The arms of a sheet loader are welded boxes, 165 wide and 160 high, with a chain running out at both ends. One part should close all four ends and keep the box square. Coordinates are across from the inner face and up from the underside.

Already in place when it is fitted, and passing through its plane:
- an ear of the inner wall, 0 to 5 across and 113 to 143 up;
- a support for the chain's idler, up to 68 across and 127 to 155 up.

Fitted later:
- the chain, 17 wide, centred 30 across, its lower run no lower than 92;
- a 6 mm sensor cable at 94 across, 105 up.

A sensor bracket lands on one of the four, from 83 to 149 across and from 124 up. The maker needs 80 a year.

Since the ear and the idler's support already stick out of the box, a closed plate could not be put on. I cut the plate open at the top, so that it slides up from below.

It is 5 mm S235, laser-cut, with no folds. The opening runs from 18 to 102 mm across, which takes the support, the chain and the cable with 3.5 mm or more to spare. It goes down to 55, or 37 mm below the chain. Beside it, the strip at the inner wall stops at 112, 1 mm under the ear.

What remains is a full-width band along the floor and a full-height piece, 63 mm wide, at the outer wall. Welded round, these hold floor, outer wall and deck square to each other. The tall piece also gives the sensor bracket 47 mm of width to be welded to. The plate has no handed features, so turning it over suits left and right arms.

The model, in CadQuery:

```python
"""Arm end. Closes the arm at tip and root, notched for the chain and the ear."""

import cadquery as cq

ARM_W = 165
ARM_H = 160
ARM_T = 5
NOTCH_X, NOTCH_Z, EAR_Z = (18, 102), 55, (113, 143)

end = (
    cq.Workplane("XY")
    .polyline([(0, 0), (ARM_W, 0), (ARM_W, ARM_H), (NOTCH_X[1], ARM_H), (NOTCH_X[1], NOTCH_Z), (NOTCH_X[0], NOTCH_Z),
               (NOTCH_X[0], EAR_Z[0] - 1), (0, EAR_Z[0] - 1)])
    .close()
    .extrude(ARM_T / 2, both=True)
)
end = end.edges("|Z").edges("<Y or >X").fillet(2)
end = (
    end.edges("|Z")
    .edges(cq.selectors.BoxSelector((NOTCH_X[0] - 1, NOTCH_Z - 1, -ARM_T), (NOTCH_X[1] + 1, NOTCH_Z + 1, ARM_T)))
    .fillet(3)
)

result = end
```
